- Lower half of a two-part piston in a 12 mm honed bore; carries air pressure from both sides in turn, up to 8 bar.
- Datum: the face the spring pushes on, Z 0, up positive.
- Spring: 7.5 mm inside, 9.5 mm outside, 19 to 30 N. At the bottom of the stroke the piston lands on a shoulder round a 10 mm hole.
- Double lip seal 12 × 9 × 1.6 mm.
- Above the seal: ring magnet 9 × 6 × 3 mm from Z 3.2, covered by a cap whose roof rests at Z 6.3.
- Blind steel insert M2.5, 4 mm across and 7 mm long, top at Z 7.4, with a hexagon of 4.5 mm at its lower end. The rod is screwed into it with 0.3 N m and clamps a washer, 6 mm across and 0.5 mm thick, on its top; the washer also keeps the cap on. The piston must be held from below meanwhile.
- No air may pass through. Greased, 5 to 60 °C, ten million strokes.
- Yearly need: 10,000.

Light weight and easy running in a greased bore point to acetal, and moulding it round the insert leaves no joint for air to leak through. Below the blind insert there is still 2.9 mm of plastic.

The flange is 11.8 mm across, 0.1 mm clear of the bore all round, and 1.4 mm thick. It forms only the lower flank of the seal groove. The upper one belongs to the cap, so the groove is open when moulded: the tool parts at the flange's edge and no flash lies under the seal. The seat is 9 mm across and 1.8 mm long for the 1.6 mm seal. Above it a 5.8 mm hub centres the magnet and carries the cap's roof.

Underneath, a spigot centres the spring. I make it a hexagon of 6 mm, 6.9 mm over its corners, so it fits inside the coils and also holds the piston in a nest while the rod is tightened. The gate sits on its end, away from the running rim.

The part in CadQuery (millimetres):

```python
"""Piston. Origin: the face that the spring pushes on."""

from math import cos, radians, tan
import cadquery as cq

LOOSE = 0.2  # beside moulded faces
EDGE = 0.3  # edge radii and lead-ins
ROOT_R = 0.25  # inside corners of mouldings
DRAFT = 0.5
BORE_D = 12
PISTON_Z = 19.7
PISTON_SEAL_BORE = 9
PISTON_GROOVE_W = 1.8
INSERT_D, INSERT_L, INSERT_AF, INSERT_HEX_H = 4, 7, 4.5, 2
PISTON_D = BORE_D - LOOSE
FLANGE_H, CROWN_H, CROWN_ROOF = 1.4, 4.2, 1.1
SPIGOT_AF, SPIGOT_H = 6, 2.5
MAGNET_BORE = 6
PISTON_HUB_D = MAGNET_BORE - LOOSE
CROWN_Z = PISTON_Z + FLANGE_H + PISTON_GROOVE_W
WASHER_Z = CROWN_Z + CROWN_H
HUB_TOP = WASHER_Z - CROWN_ROOF - PISTON_Z


def half_section(*points):
    """Half the section of a round piece, as (radius, z)."""
    return cq.Workplane("XZ").polyline(points).close()


def hexagon(across_flats, z):
    return cq.Workplane("XY", origin=(0, 0, z)).polygon(6, across_flats / cos(radians(30)))


def insert_outside():
    """Down from the face that bears the washer."""
    return (
        cq.Workplane("XY")
        .circle(INSERT_D / 2)
        .extrude(-INSERT_L)
        .union(hexagon(INSERT_AF, -INSERT_L).extrude(INSERT_HEX_H))
    )


r, seat, hub = PISTON_D / 2, PISTON_SEAL_BORE / 2, PISTON_HUB_D / 2
seat_top, lean = FLANGE_H + PISTON_GROOVE_W, tan(radians(DRAFT))

section = half_section(
    (0, 0), (r - LOOSE, 0), (r, LOOSE), (r, FLANGE_H), (seat, FLANGE_H), (seat, seat_top - LOOSE), (seat - LOOSE, seat_top),
    (hub, seat_top), (hub - (HUB_TOP - seat_top) * lean, HUB_TOP), (0, HUB_TOP),
)
roots = [(round(seat, 3), round(FLANGE_H, 3)), (round(hub, 3), round(seat_top, 3))]
piston = (
    section.revolve(360, (0, 0, 0), (0, 1, 0))
    .edges("%CIRCLE")
    .filter(lambda e: (round(e.radius(), 3), round(e.Center().z, 3)) in roots)
    .fillet(ROOT_R)
    .faces(">Z")
    .edges()
    .chamfer(LOOSE)
)

# The spring's spigot is a hexagon, by which the piston is held while the rod is tightened
spigot = hexagon(SPIGOT_AF, 0).extrude(SPIGOT_H, taper=DRAFT).rotate((0, 0, 0), (1, 0, 0), 180)
piston = (
    piston.union(spigot)
    .faces("<Z")
    .edges()
    .chamfer(EDGE)
    .edges(cq.selectors.BoxSelector((-4, -4, -0.1), (4, 4, 0.1), boundingbox=True))
    .fillet(ROOT_R)
)

result = piston.cut(insert_outside().translate((0, 0, WASHER_Z - PISTON_Z)))
```
